Please design the rim for the nose wheel of a 110 kg unmanned aircraft. We build 40 wheels a year.

Measure from the wheel's axis and mid-plane. The tyre is 150 × 50 mm with wired beads that won't stretch. The beads sit on a 68 mm diameter and reach 19 mm to each side. Its tube holds 2 bar. Its 6 mm valve comes in along the mid-plane and, 10 mm inside the bead seat, bends to run parallel to the axle.

The wheel turns on two sealed bearings of 12 × 21 × 5 mm, outer faces 14 mm from the mid-plane, with a spacer between their inner rings. The fork's plates are 27 mm from the mid-plane on each side.

The wheel carries 130 N parked and up to 900 N in a hard landing, on wet and dusty strips.

Wired beads can't be levered over a flange, so the rim parts at the mid-plane and closes on the tyre from both sides. Two equal halves need only one drawing, for 80 pieces a year.

Each half is turned from 6061-T6 bar, which gives a bearing seat true to the bead seat. The bearing seat is 20.99 mm for a light press, with a shoulder behind it. The flange is 82 mm across and ends 22 mm from the mid-plane, 5 mm inside the fork.

A 3 mm web at the mid-plane joins hub and drum. The dish between them is milled out, leaving a 3 mm drum and about 4 mm round the bearing.

Tyre pressure pushes the halves apart with about 0.2 × π(75² − 34²)/2 = 1,400 N. Three M4 bolts on a 46 mm circle share it, at under 500 N each. An 8 mm notch through the web, opposite one bolt, lets the valve out.

The part in CadQuery (millimetres):

```python
"""Nose rim."""

import cadquery as cq

SEAT, FLANGE, HALF = 34, 41, 19  # rim radii and half width
BOSS, REACH = 14.5, 14  # hub radius and reach
OUTSIDE, WIDTH = 21, 5  # bearing
BOLTS, BOLT = 23, 4  # bolt circle radius and size
RIM_WALL = 3
VALVE_IN = 10
VALVE_NOTCH = (22, 8, 3.5)
BEARING_PRESS = 0.012  # the seats are M7

# Radius and height of a rim half as it is turned, before its dish is milled.
top, seat = HALF + RIM_WALL, (OUTSIDE - BEARING_PRESS) / 2
rim_profile = [
    (OUTSIDE / 2 - 2, 0),
    (SEAT, 0),
    (SEAT, HALF),
    (FLANGE, HALF),
    (FLANGE, top),
    (SEAT - RIM_WALL, top),
    (SEAT - RIM_WALL, REACH),
    (seat, REACH),
    (seat, REACH - WIDTH),
    (OUTSIDE / 2 - 2, REACH - WIDTH),
]

half = cq.Workplane("XZ").polyline(rim_profile).close().revolve(360, (0, 0), (0, 1))

dish = (
    cq.Workplane("XY")
    .workplane(offset=RIM_WALL)
    .circle(SEAT - RIM_WALL)
    .circle(BOSS)
    .extrude(HALF)
)

rim_holes = (
    cq.Workplane("XY")
    .polarArray(BOLTS, 0, 360, 3)
    .circle((BOLT + 0.5) / 2)
    .extrude(RIM_WALL)
)

length, width, depth = VALVE_NOTCH
end = VALVE_IN + 5 - SEAT
valve_notch = (
    cq.Workplane("XY")
    .center(end - length / 2, 0)
    .rect(length, width)
    .extrude(depth)
    .edges("|Z")
    .fillet(3.5)
)

result = half.cut(dish).cut(rim_holes).cut(valve_notch)
```
